Please design the member that holds up the front of the operator's shelf on a floor-standing machine. Take x = 0 at the machine's middle, y = 0 at the front face of its two columns, and z from the floor.

The columns' inner walls are steel sheet 1.9 mm thick, at x = ±425. Below the shelf they run from y = 0 to y = 352. The shelf is 1.5 mm sheet with its underside at z = 603.5. Its front lip hangs at y = 5 to 6.5 and ends at z = 590. Two M4 button heads, 2.2 mm deep, hang from its underside at x = 352 and 402, from y = 51 to 59.

An operator may lean on the shelf with 300 N at mid-span. Knees go underneath, so stay above z = 580. The base is welded and then powder-coated as one piece. We need 150 a year.

This is a shallow beam over 850 mm, with little height to spare above the knees. I use 30 × 15 mm rectangular steel tube with a 2 mm wall, laid flat and sawn to 850 mm so that its ends meet both column walls for welding.

With simple supports, 300 N at mid-span gives 300 × 850 / 4 = 63,750 N mm. The section modulus is about 696 mm³, so the stress is 92 MPa, well under the 235 MPa yield. The sag is about 3.5 mm, which an arm rest can accept. A solid bar of the same outline would be nearly three times as heavy for 1.55 times the stiffness.

Welding closes both ends, so a 6.5 mm hole in the lower wall vents the tube during welding and coating. It sits 40 mm from one end, where bending is small, and faces down out of sight.

The model, in FreeCAD:

```python
"""Shelf bearer. The origin is the middle of the tube, which lies at x = 0, y = 35, z = 596 in the machine."""

import FreeCAD as App
import Part
from FreeCAD import Vector

WIDTH = 1250
COLUMN_W = 200
BAY = WIDTH / 2 - COLUMN_W
SHELF_TUBE = (30, 15)
SHELF_TUBE_WALL = 2
SHELF_TUBE_R = 3
VENT_D = 6.5


def oblong(width, height, radius):
    box = Part.makeBox(2 * BAY, width, height, Vector(-BAY, -width / 2, -height / 2))
    return box.makeFillet(radius, [e for e in box.Edges if abs(e.Length - 2 * BAY) < 0.001])


width, height = SHELF_TUBE
bearer = oblong(width, height, SHELF_TUBE_R)
bearer = bearer.cut(oblong(width - 2 * SHELF_TUBE_WALL, height - 2 * SHELF_TUBE_WALL, SHELF_TUBE_R - SHELF_TUBE_WALL))
bearer = bearer.cut(Part.makeCylinder(VENT_D / 2, height, Vector(BAY - 40, 0, -height)))

result = bearer
Part.show(result)
```
